A cable conductor has to be joined to a plated board hole without stripping or solder. The board's rear face is the datum, with distances rearward along the hole's axis, in mm.

- Board: 1.6 thick, finished hole 1.0; at most 0.6 may project from its front.
- Wire: solid copper, 0.40 to 0.64 diameter, about 1.0 over insulation. It arrives sideways, pushed toward the board, and stops with its centre at 6.6.
- Surrounding plastic pocket: 2.35 × 0.55 at 6.1, widening to 2.56 × 0.76 at 0.15.
- A cover rib passes overhead at 8.8.
- Punch tool: 150 N, in the worst case all on this piece.
- Current: 1.5 A continuous, in air up to 60 °C.
- The joint must keep its pressure for the life of the installation.

Eight are used in each product, so 8,000,000 a year.

The joint needs both spring and conductivity, so the blade is phosphor bronze, 0.4 mm thick and tinned. Eight million a year justifies a progressive die.

The fork gap is 0.32 mm: narrower than the smallest conductor, yet 0.8 of the thickness for the punch. A V, 1.2 mm wide at its mouth, takes in the insulated wire. The gap ends in a 0.45 mm round root, 1.6 mm below the wire's centre. The outside tapers from 2.4 to 1.7 mm, giving the tines room to spread. Thick wires leave a permanent set, so reuse needs the same or a thicker wire.

The tail is 1.05 × 0.4 mm, or 1.12 mm across its corners, and presses into the 1.0 mm hole. A 0.35 mm eye lets it yield. At the eye, 0.28 mm² carries 1.5 A, or 5.4 A/mm²; heating must be tested. Shoulders stop the blade on the board: 150 / 0.54 mm² = 280 MPa.

The part in CadQuery (millimetres):

```python
"""IDC blade. Insulation displacement fork with tapered tines; its tail is pressed into the board up to the shoulders.

The board's rear face, the brief's datum, is at y = 18.4; +y runs rearward.
"""

import cadquery as cq

SEAM_Y = 16.8
BOARD_T = 1.6
FLOOR_Y = SEAM_Y + BOARD_T  # the board's rear face, where the shoulders stop
EYE_OUT = 0.4
BLADE_W, BLADE_TIP_W, BLADE_T, BLADE_TIP_Y = 2.4, 1.7, 0.4, 27
TAPER_Y = 19.9  # the blade narrows from here, so that its tines can spread in the pocket
TAIL_W, EYE_W, EYE_Y = 1.05, 0.35, (SEAM_Y + 0.35, FLOOR_Y - 0.25)  # press-fit eye, 0.12 tight across its corners
FORK_GAP, FORK_ROOT_Y, FORK_ROOT_D = 0.32, 23.4, 0.45  # short, stiff tines part the insulation and grip conductors of 0.40 to 0.64
VEE_W, VEE_L = 1.2, 1.4


def both_sides(flank):
    """An outline from its right flank."""
    return flank + [(-x, y) for x, y in flank[::-1]]


def blade_flank():
    """The right edge of a blade, from its tail's point up to the tine's tip."""
    return [(TAIL_W / 4, SEAM_Y - EYE_OUT), (TAIL_W / 2, EYE_Y[0]), (TAIL_W / 2, FLOOR_Y), (BLADE_W / 2, FLOOR_Y),
            (BLADE_W / 2, TAPER_Y), (BLADE_TIP_W / 2, BLADE_TIP_Y)]


def fork_flank():
    """The right edge of the fork, from its root to the mouth of the V."""
    return [(FORK_GAP / 2, FORK_ROOT_Y), (FORK_GAP / 2, BLADE_TIP_Y - VEE_L), (VEE_W / 2, BLADE_TIP_Y)]


# The V has square sheared edges; this die coins no bevel on them
blade = (
    cq.Workplane("XY")
    .polyline(both_sides(blade_flank() + fork_flank()[::-1]))
    .close()
    .extrude(BLADE_T / 2, both=True)
)
fork_root = cq.Workplane("XY").center(0, FORK_ROOT_Y).circle(FORK_ROOT_D / 2).extrude(BLADE_T, both=True)
eye = (
    cq.Workplane("XY")
    .center(0, sum(EYE_Y) / 2)
    .slot2D(EYE_Y[1] - EYE_Y[0] + EYE_W, EYE_W, 90)
    .extrude(BLADE_T, both=True)
)

result = blade.cut(fork_root).cut(eye)
```
